In the single pull cylinder of a car lift, oil at up to 140 bar acts on the rod side of this part and draws in a 35 mm rod over a 1720 mm stroke. The bore is honed to 80 mm H8, the rod's end is faced square and tapped M20, 35 mm deep, and the annular area gives a pull of 57 kN; during assembly the rod is held by a spanner at its far end, and only the face away from the rod can be reached to tighten the joint. The part must seal and guide without metal touching the bore, and 400 are needed each year.

The rod already has an internal thread, so the piston carries its own M20 stud, 28 mm long, and needs no separate bolt. A 5 mm relief at its root lets the faces seat. The neck there is 16.5 mm, the weakest section: 57 kN / 214 mm² = 266 MPa. That rules out mild steel, so the piece is turned from 42CrMo4 bar in two chuckings and oiled.

The body is 79.6 mm across and 45 mm long, leaving 0.2 mm a side. An 8 mm groove near the rod takes a standard 70 × 80 × 7 seal. A 10 mm groove behind it takes a split guide ring that keeps the steel off the bore.

Two blind 6 mm holes in the free face, 50 mm apart, take a pin spanner. The outer edge of that face and the stud's tip have 1.5 mm chamfers.

CAD program (FreeCAD, mm):

```python
"""Piston."""

import FreeCAD as App
import Part
from FreeCAD import Vector

SIDES = (1, -1)
BORE = 80
ROD_THREAD = 20
PISTON_KEY_R = 25
KEY_HOLE = 6
KEY_DEEP = 8
PISTON_L = 45
PISTON_STUD = 28
PISTON_SEAL_AT = -16
GUIDE_RING_AT = -36


def groove(floor, rim, low, width):
    at = Vector(0, 0, low)
    ring = Part.makeCylinder(rim / 2 + 1, width, at)
    return ring.cut(Part.makeCylinder(floor / 2, width, at))


def break_ends(part, size):
    """Chamfers the outer edge at both ends of a turned piece."""
    box = part.BoundBox
    edges = [
        e for e in part.Edges
        if min(abs(e.CenterOfMass.z - z) for z in (box.ZMin, box.ZMax)) < 0.001
    ]
    return part.makeChamfer(size, edges)


def spanner_holes(r, z):
    """Two blind holes for a pin spanner."""
    drill = Part.makeCylinder(KEY_HOLE / 2, KEY_DEEP).fuse(
        Part.makeCone(KEY_HOLE / 2, 0, 0.3 * KEY_HOLE, Vector(0, 0, KEY_DEEP))
    )
    return Part.makeCompound([drill.translated(Vector(0, y * r, z)) for y in SIDES])


piston = Part.makeCylinder((BORE - 0.4) / 2, PISTON_L, Vector(0, 0, -PISTON_L)).fuse(
    Part.makeCylinder(ROD_THREAD / 2, PISTON_STUD)
)
piston = (
    break_ends(piston, 1.5)
    .cut(groove(ROD_THREAD - 3.5, ROD_THREAD, 0, 5))
    .cut(groove(BORE - 10, BORE, PISTON_SEAL_AT, 8))
    .cut(groove(BORE - 3, BORE, GUIDE_RING_AT, 10))
    .cut(spanner_holes(PISTON_KEY_R, -PISTON_L))
    .removeSplitter()
)

result = piston
Part.show(result)
```
